- Centre block of a rotary vane vacuum pump: joins pumping unit, oil box and motor, leads gas in and houses the air-bleed valve. 3,000 a year.
- Datum: shaft axis; x=0 at pump joint, +x to motor, z up; mm.
- x=0: oil box M8 (y,z)=(±76,−75/105); pump M8 (±52,−52), (−14,64), housing Ø73.94, port Ø22 (−38,52); O-rings 80×3, 27.5×3.
- x=64: motor plate, same four M8; Ø6 dowels (0,−80/110).
- Top z=118: inlet M33×1.5 at x25 y−42, O-ring 35.5×3, gauze rim Ø31 18 down.
- Valve piston Ø15.9 over Ø13.9, x28 y52, travel 7, bottoming at z58.5; lower O-ring at z69.8 when shut. Plate screws M4, x16/40 y55.
- Air filter G1/8, x28 z76; air line Ø9.35 (47,62) with Ø6 check ball.
- Skids: M8, x14/50 y±66 z−90. Side panels: M5, x32 (±77,15), 167 apart inside.
- 1 bar vacuum; 1,100 N lifting; 65 °C.

The block needs thick, pore-free metal round its gas passages and little elsewhere. A356, gravity die cast, gives sound heavy sections and a shape close to finished at 3,000 a year.

It is a 13 mm end wall with an open back. Blocks stand only where the inlet, valve, screws and dowels need depth, and cooling air passes between the corner lugs. The wall keeps 10.7 mm behind the O-ring groove round the housing, and 9.7 mm between the port's groove and the inlet hole.

Every gallery is a straight hole from an outer face. A 26 mm hole from the top runs down to z = 40 and meets the 22 mm port from the joint. A step above it, 18 mm down, carries the gauze.

The valve bore is stepped from 16 to 14, so at assembly the piston's lower ring passes the air port without touching it. Below z = 68.5 the seat opens down a 14° ramp into a 17 mm undercut. The lower ring is let go gradually there, and the port to the air line opens clear of it.

Joint faces, top and sole are milled.

The part in build123d (millimetres):

```python
"""Adaptor."""

import math
from typing import NamedTuple
from build123d import *

INCH = 25.4
WIDTH = 172
HEIGHT = 206
MID = 15  # the body's middle above the shaft
TOP, SOLE = MID + HEIGHT / 2, -90
CORNERS = [(y, MID + z) for y in (-76, 76) for z in (-90, 90)]  # M8 screws of oil box and motor plate
SKID_Y = 66
SKID_SCREWS = (14, 50)
SAND_STOCK = 2.5
GROOVE_W, GROOVE_H = 5 / 32 * INCH, 2.3  # face groove for a cord of 3
G18 = (9.728, 0.907)
ADAPTOR_L = 64
PANEL_T = 2.5
PANEL_LIP = 9
PANEL_SEAT = 77
PLATE_DOWELS = [(0, MID + z) for z in (-95, 95)]
DOWEL_D = 6
INLET_X = 25
INLET_Y = -42
INLET_THREAD = (33, 1.5)
INLET_DEEP = 18
INLET_SEAL_D = 39.5
BALLAST_X = 28
KNOB_Y = 55
PISTON_D, PISTON_L, PISTON_OFFSET, STROKE = 16, 49.5, 3, 7  # off the spindle's axis, so that it can't turn
SEAT_BORE, SEAT_TOP, RAMP_TOP, RAMP_ANGLE, UNDERCUT_D = 14, 73.5, 68.5, 14, 17  # the ballast valve's seat, and the room under it
COLLAR_T = 3
PLATE_SCREW_X = 12
AIR_Z = 76
AIR_SEAT = 71
LINE_Y = 47
LINE_Z = 62
LINE_SOCKET = 7
BALL_SEAT = 18
BALL_PORT = 4
EARS, TOP_SCREW = [(-52, -52), (52, -52)], (-14, 64)
SHAFT_OPENING_SEAL_D = 83.5
PORT_SEAL_D = 31
SUCTION = (-38, 52)
SUCTION_D = 22
HOUSING_D = 74
PX = (1, 0, 0)
NX = (-1, 0, 0)
NY = (0, -1, 0)
PZ = (0, 0, 1)
NZ = (0, 0, -1)
LEAD_SLOPE = math.tan(math.radians(30))


class Holes(NamedTuple):
    """Like holes: drill (pointed), flat (flat floor), ream, or tap (d and pitch of the thread). lead: width of a 30 degree lead-in for a seal."""
    name: str
    kind: str
    way: tuple
    places: list
    d: float
    depth: float
    pitch: float = 0
    lead: float = 0

    @property
    def pilot(self):
        """Diameter and full depth of the drill that goes first."""
        if self.kind == "tap":
            return round(self.d - self.pitch, 1) if self.d < 14 else round(2 * (self.d - self.pitch)) / 2, self.depth + 2 * self.pitch
        return (self.d - (0.2 if self.d < 13 else 0.5), self.depth + 1) if self.kind == "ream" else (self.d, self.depth)

    @property
    def point(self):
        """Height of that drill's tip."""
        return 0.3 * self.pilot[0] if self.kind in ("drill", "tap") and self.pilot[0] <= 25 else 0


def at_x(x, places):
    return [(x, y, z) for y, z in places]


def drill(table):
    """Cuts a table of holes in the part being built."""
    for holes in table:
        (pilot, deep), r = holes.pilot, holes.d / 2
        step = [(r, holes.depth), (pilot / 2, holes.depth)] if pilot < holes.d else []
        mouth = [(r + holes.lead, 0), (r, holes.lead / LEAD_SLOPE)] if holes.lead else [(r, 0)]
        tool = turned([(0, 0), *mouth, *step, (pilot / 2, deep), (0, deep + holes.point)])
        add([Plane(place, z_dir=holes.way) * tool for place in holes.places], mode=Mode.SUBTRACT)


def prism(outline, start, end, taper=0, plane=Plane.YZ):
    """An outline drawn out along the plane's normal, narrowing toward its end."""
    with BuildPart() as body:
        with BuildSketch():
            add(outline)
        extrude(amount=end - start)
    solids = body.solids()
    if taper:
        solids = [s.draft([f for f in s.faces() if abs(f.normal_at().Z) < 0.5], Plane.XY, math.copysign(taper, end - start)) for s in solids]
    return plane.offset(start) * Part(solids)


def turned(profile, plane=Plane.XY):
    """A profile of (radius, height) revolved about the plane's normal."""
    with BuildPart() as body:
        with BuildSketch(Plane.XZ):
            with BuildLine():
                Polyline(*profile, close=True)
            make_face()
        revolve(axis=Axis.Z)
    return plane * body.part


def disc(d, *places, bore=0):
    with BuildSketch() as sketch:
        with Locations(*places or [(0, 0)]):
            Circle(d / 2)
            if bore:
                Circle(bore / 2, mode=Mode.SUBTRACT)
    return sketch.sketch


def panel(u0, u1, v0, v1, r=0):
    with BuildSketch() as sketch:
        with Locations(((u0 + u1) / 2, (v0 + v1) / 2)):
            RectangleRounded(abs(u1 - u0), abs(v1 - v0), r) if r else Rectangle(abs(u1 - u0), abs(v1 - v0))
    return sketch.sketch


def centred(u, v, w, h, r=0):
    return panel(u - w / 2, u + w / 2, v - h / 2, v + h / 2, r)


def blended(radius, *shapes, less=()):
    """Outlines merged into one, with every sharp corner rounded."""
    with BuildSketch() as sketch:
        for shape in shapes:
            add(shape)
        for shape in less:
            add(shape, mode=Mode.SUBTRACT)
        edges = sketch.face().outer_wire().order_edges()
        corners = [a @ 1 for a, b in zip(edges, [*edges[1:], edges[0]]) if (a % 1).get_angle(b % 0) > 3]
        fillet([v for v in sketch.vertices() if any((Vector(v) - c).length < 0.01 for c in corners)], radius)
    return sketch.sketch


def groove(x, way, d, place, width=GROOVE_W, deep=GROOVE_H):
    return prism(disc(d + width, place, bore=d - width), x, x + way * deep)


def trim(x0, x1, z0=-200, z1=200):
    """Faces the casting being built to these planes."""
    add(prism(panel(-200, 200, z0, z1), x0, x1), mode=Mode.INTERSECT)


PISTON_Y = KNOB_Y - PISTON_OFFSET
PISTON_TOP = TOP - COLLAR_T
PISTON_FLOOR = PISTON_TOP - PISTON_L - STROKE
RAMP_FOOT = RAMP_TOP - (UNDERCUT_D - SEAT_BORE) / 2 / math.tan(math.radians(RAMP_ANGLE))
ADAPTOR_WALL = 13
ADAPTOR_HOLES = [
    Holes("oil box screws", "tap", PX, at_x(0, CORNERS), 8, 15, 1.25),
    Holes("pumping unit screws", "tap", PX, at_x(0, [*EARS, TOP_SCREW]), 8, 22.5, 1.25),
    Holes("suction port", "flat", PX, at_x(0, [SUCTION]), SUCTION_D, INLET_X),
    Holes("motor plate screws", "tap", NX, at_x(ADAPTOR_L, CORNERS), 8, 20, 1.25),
    Holes("motor plate dowels", "ream", NX, at_x(ADAPTOR_L, PLATE_DOWELS), DOWEL_D, 10),
    Holes("inlet thread", "tap", NZ, [(INLET_X, INLET_Y, TOP)], INLET_THREAD[0], INLET_DEEP - 3, INLET_THREAD[1]),
    Holes("inlet gallery", "flat", NZ, [(INLET_X, INLET_Y, TOP)], 26, TOP - SUCTION[1] + 12),
    Holes("skid screws", "tap", PZ, [(x, s * SKID_Y, SOLE) for x in SKID_SCREWS for s in (-1, 1)], 8, 16, 1.25),
    Holes("filter seat", "flat", NY, [(BALLAST_X, AIR_SEAT + 3, AIR_Z)], 16, 3),
    Holes("filter G1/8", "tap", NY, [(BALLAST_X, AIR_SEAT, AIR_Z)], G18[0], 7.5, G18[1]),
    Holes("air port", "drill", NY, [(BALLAST_X, AIR_SEAT, AIR_Z)], 4, 14),
    *[Holes("panel seat", "flat", (0, -s, 0), [(ADAPTOR_L / 2, s * (PANEL_SEAT + 3), MID)], 16, 3) for s in (-1, 1)],
    *[Holes("panel screw", "tap", (0, -s, 0), [(ADAPTOR_L / 2, s * PANEL_SEAT, MID)], 5, 9, 0.8) for s in (-1, 1)]]
BALLAST_HOLES = [
    Holes("ballast line socket", "flat", PX, [(0, LINE_Y, LINE_Z)], 9.6, LINE_SOCKET, lead=0.5),
    Holes("ball chamber", "flat", PX, [(0, LINE_Y, LINE_Z)], 7.5, BALL_SEAT),
    Holes("ball seat", "drill", PX, [(0, LINE_Y, LINE_Z)], BALL_PORT, BALLAST_X - 3),
    Holes("piston bore", "ream", NZ, [(BALLAST_X, PISTON_Y, TOP)], PISTON_D, TOP - SEAT_TOP - 1, lead=0.6),
    Holes("valve seat", "ream", NZ, [(BALLAST_X, PISTON_Y, SEAT_TOP)], SEAT_BORE, SEAT_TOP - PISTON_FLOOR - 1, lead=0.7),
    Holes("bearing plate screws", "tap", NZ, [(BALLAST_X + s * PLATE_SCREW_X, KNOB_Y, TOP) for s in (-1, 1)], 4, 9, 0.7)]


def adaptor_casting():
    """An open-backed block; cooling air passes between its corner lugs, under the panels."""
    x0, x1 = -SAND_STOCK, ADAPTOR_L + SAND_STOCK
    lug_y, lug_z, face_y = WIDTH / 2 - PANEL_T - 0.3, HEIGHT / 2 - PANEL_T - 0.3, WIDTH / 2 - PANEL_LIP - 0.3
    outside = [panel(-73.5, 73.5, SOLE, TOP), panel(-79, 79, MID - 7, MID + 7),
               panel(-face_y, face_y, TOP - 10, TOP + 3), panel(-face_y, face_y, SOLE - 3, SOLE + 10),
               *[panel(-lug_y, lug_y, MID + s * (lug_z - 23), MID + s * lug_z, 4.7) for s in (-1, 1)]]
    bosses = [*[panel(s * 56, s * 90, SOLE, SOLE + 27) for s in (-1, 1)], *[panel(s * 60, s * 90, TOP - 26, TOP) for s in (-1, 1)],
              *[centred(s * 70, MID, 20, 15) for s in (-1, 1)], *[centred(y, z, 15, 18) for y, z in PLATE_DOWELS]]
    with BuildPart() as block:
        add(prism(blended(1.6, *outside), x0, x1, 1))
        add(prism(blended(3, panel(-67, 67, SOLE + 6, TOP - 5), less=bosses), x1, ADAPTOR_WALL, 2), mode=Mode.SUBTRACT)
        add(prism(panel(-71, INLET_Y + 25, SUCTION[1] - 19, TOP, 8), 0, INLET_X + 25, 2))
        add(prism(panel(PISTON_Y - 15, 71, LINE_Z - 15, TOP, 8), 0, BALLAST_X + 18, 2))
        add(prism(disc(21, TOP_SCREW), 0, 31, 2))
        for y, z in EARS:
            add(prism(centred(y * 1.1, z - 8, 28, 36, 9), 0, 31, 2))
        add(prism(disc(HOUSING_D - 4), ADAPTOR_WALL + 1, x0, 2), mode=Mode.SUBTRACT)
        add(prism(disc(23, (INLET_X, INLET_Y)), TOP + 4, SUCTION[1] - 9, 2, Plane.XY), mode=Mode.SUBTRACT)
    return block.part


with BuildPart() as adaptor:
    add(adaptor_casting())
    trim(0, ADAPTOR_L, SOLE, TOP)
    add(prism(disc(HOUSING_D), 0, ADAPTOR_WALL + 1), mode=Mode.SUBTRACT)
    add(groove(0, 1, SHAFT_OPENING_SEAL_D, (0, 0)), mode=Mode.SUBTRACT)
    add(groove(0, 1, PORT_SEAL_D, SUCTION), mode=Mode.SUBTRACT)
    add(prism(disc(INLET_SEAL_D + GROOVE_W, (INLET_X, INLET_Y), bore=INLET_SEAL_D - GROOVE_W), TOP, TOP - GROOVE_H, plane=Plane.XY), mode=Mode.SUBTRACT)
    drill(ADAPTOR_HOLES + BALLAST_HOLES)
    with Locations((BALLAST_X, PISTON_Y)):  # the port to the ballast line opens in this undercut, clear of the O-ring
        add(turned([(0, RAMP_TOP), (SEAT_BORE / 2, RAMP_TOP), (UNDERCUT_D / 2, RAMP_FOOT), (UNDERCUT_D / 2, PISTON_FLOOR), (0, PISTON_FLOOR)]), mode=Mode.SUBTRACT)

result = adaptor.part
```
